- A toy spanner that decorates the back of a small robot, behind its head. It turns no nuts, but should read as a spanner from across a room.
- It hangs upright on two posts, with its length across the robot. Datum: midway between the posts, at the height of their tenons' middle.
- Posts: 2.3 to 2.7 mm thick, at x = ±6.25 mm. Each has a tenon 4.5 mm high that points backwards and is 2.5 mm long, and a ledge 4.5 mm below the datum.
- A child may lift the whole robot by it: 2.5 N.
- It goes on by hand, without glue or screws, and must stay on.
- Indoor use; 20,000 a year.

Only the outline and the grip on the posts matter here. Laser-cut plywood gives both in one pass; at 2.5 mm it ends flush with the tenons.

The handle is 9 mm wide, so its lower edge rests on both ledges. One end is round, with a 2.4 mm eye. The other is a 19 mm disc with an open jaw 5.4 mm wide, its tips rounded by 0.8 mm. The whole is about 52 mm long, enough to show on both sides of the posts.

Each mortise is 4.3 mm high for a 4.5 mm tenon and grips on the cut edges. It is 2.7 mm wide, so thick ply still enters. Above and below it 2.35 mm of wood remains. In a lift by the middle each lower strip pulls up on its tenon with about 1.25 N. A child may also hold one end, about 25 mm out: the nearer strip then takes 2.5 x (25 + 6.25) / 12.5 = 6.25 N. Over the 2.7 mm mortise that bends a 2.35 x 2.5 mm section with less than 2 MPa, which is still little for plywood.

CAD program (CadQuery, mm):

```python
"""Spanner, drawn flat round the datum: x runs across the robot, y is up when it hangs on its posts, and z = 0 is the middle of the ply."""

import cadquery as cq

PLY = 2.5
PRESS = 0.2  # a mortise that holds by itself is this much shorter than its tenon: twice the laser's scatter
PLAY = 0.2  # a mortise that only locates is this much over, and so is every mortise across the ply, which runs from 2.3 to 2.7
CLEAR = 2.4
POST_X = 6.25
SPANNER_W = 9
SPANNER_TENON = 4.5
SPANNER_EYE, SPANNER_JAW, JAW_R, JAW_GAP = -22.5, 16, 9.5, 5.4


def tight_mortises(wide, high, *places):
    """They grip on the tenon's cut edges, and have play across the ply."""
    size = (wide - PRESS, high + PLAY) if wide > high else (wide + PLAY, high - PRESS)
    return cq.Workplane("XY").pushPoints(places).rect(*size).extrude(PLY, both=True)


def holes(diameter, *places):
    return cq.Workplane("XY").pushPoints(places).circle(diameter / 2).extrude(PLY, both=True)


handle = (
    cq.Workplane("XY")
    .center((SPANNER_EYE + SPANNER_JAW) / 2, 0)
    .slot2D(SPANNER_JAW - SPANNER_EYE + SPANNER_W, SPANNER_W)
    .extrude(PLY / 2, both=True)
)
head = cq.Workplane("XY").center(SPANNER_JAW, 0).circle(JAW_R).extrude(PLY / 2, both=True)
jaw = (
    cq.Workplane("XY", origin=(SPANNER_JAW, 0, 0))
    .polyline([(0, 0), (1.5, -JAW_GAP / 2), (JAW_R, -JAW_GAP / 2), (JAW_R, JAW_GAP / 2), (1.5, JAW_GAP / 2)])
    .close()
    .extrude(PLY, both=True)
)

plate = (
    handle.union(head)
    .cut(jaw)
    .edges("|Z")
    .edges(">X")
    .fillet(0.8)
    .cut(holes(CLEAR, (SPANNER_EYE, 0)))
    .cut(tight_mortises(PLY, SPANNER_TENON, (-POST_X, 0), (POST_X, 0)))
)

result = plate
```
